Design the outer shell of a tubular furnace heater. It lies in two cradles made for 400 mm diameter, each carrying about 450 N, and reaches 370 °C in air. No zinc, copper or paint is allowed near the process.

It goes over a finished fibre body of 397 mm diameter, lengthwise. Along the top stand 12 upright leads in 16 mm bushes, centred 12 mm to either side of the top line and reaching far above the shell. A strip spanning 13° either side of the top is welded on afterwards. Steel rims limit the shell to y 2 to 2,398 from the front.

Probe fittings up to 14 mm thick pass through at these places, with angles from the top, negative to the left as seen from the front:

- -38.3°: y 270, 2,130
- -36.9°: y 525, 975, 1,425, 1,875
- -53.6°: y 65, 2,335
- -55.4°: y 845, 1,555

One per heater, 150 a year.

The leads decide the shape: a closed tube could not pass them. The shell is a single sheet rolled to 400 mm outside, with a gap of 7° to either side of the top. Its edges stand 24.2 mm from the centreline at the inside. The bushes reach 20, so they pass with 4.2 mm to spare. The later strip overlaps each edge by 6°, about 21 mm, which is enough for welding.

Stainless 304 can stay bare at 370 °C, which meets the ban on zinc and paint. At 1.5 mm the sheet leaves exactly the 397 mm that the fibre body needs.

The ten probe holes are laser-cut while the sheet is flat, which places them all in one set-up. They are 15 mm, giving a 14 mm fitting 0.5 mm all round. The length is 2,396 mm, between the rims.

CAD program (build123d, mm):

```python
"""Jacket."""

from build123d import *

LENGTH, JACKET_R = 2400, 200
THIN, THICK = 1.5, 2  # sheet of the shell, and of the rims at its ends
SEAM = 7
BAND = RING_T = 35  # length of the fibre ring at either end of the body
BOUNDS = (THICK + RING_T, 300, 750, 1200, 1650, 2100, LENGTH - THICK - RING_T)
SLOTS = (47, 39, 39, 39, 39, 47)
ZONES = list(zip(BOUNDS, BOUNDS[1:], SLOTS))
PROBE_ANGLE, PROBES = -38, (270, 525, 975, 1425, 1875, 2130)
LIMIT_ANGLE, LIMITS = -54, (65, 845, 1555, 2335)
JACKET_PORT = 15


def around(angle, y, radius=0):
    """A place round the axis, with its z pointing outward."""
    return Pos(0, y, 0) * Rot(0, angle, 0) * Pos(0, 0, radius)


def across(y):
    """The plane across the axis at y. It faces the front."""
    return Plane.XZ.offset(-y)


def on_rib(angle, y):
    """The place at y on the middle of the fibre body's rib, between two wire slots, that lies nearest to this angle."""
    pitch = next(360 / n for front, rear, n in ZONES if front < y < rear)
    return round(angle / pitch) * pitch, y


CONTROL_PORTS = [on_rib(PROBE_ANGLE, y) for y in PROBES]
LIMIT_PORTS = [on_rib(LIMIT_ANGLE, y) for y in LIMITS]
PORTS = CONTROL_PORTS + LIMIT_PORTS


def rolled(radius, half_angle):
    """The section of a thin sheet that is rolled to this outer radius, even about the top."""
    with BuildSketch() as section:
        with BuildLine():
            CenterArc((0, 0), radius - THIN / 2, 90 - half_angle, 2 * half_angle)
        trace(line_width=THIN)
    return section.sketch


section = rolled(JACKET_R, 180 - SEAM)
with BuildPart() as jacket:
    with BuildSketch(across(THICK)):
        add(section, rotation=180)
    extrude(amount=-(LENGTH - 2 * THICK))
    with Locations(*[around(angle, y, JACKET_R) for angle, y in PORTS]):
        Hole(JACKET_PORT / 2, 2 * THIN)

result = jacket.part
```
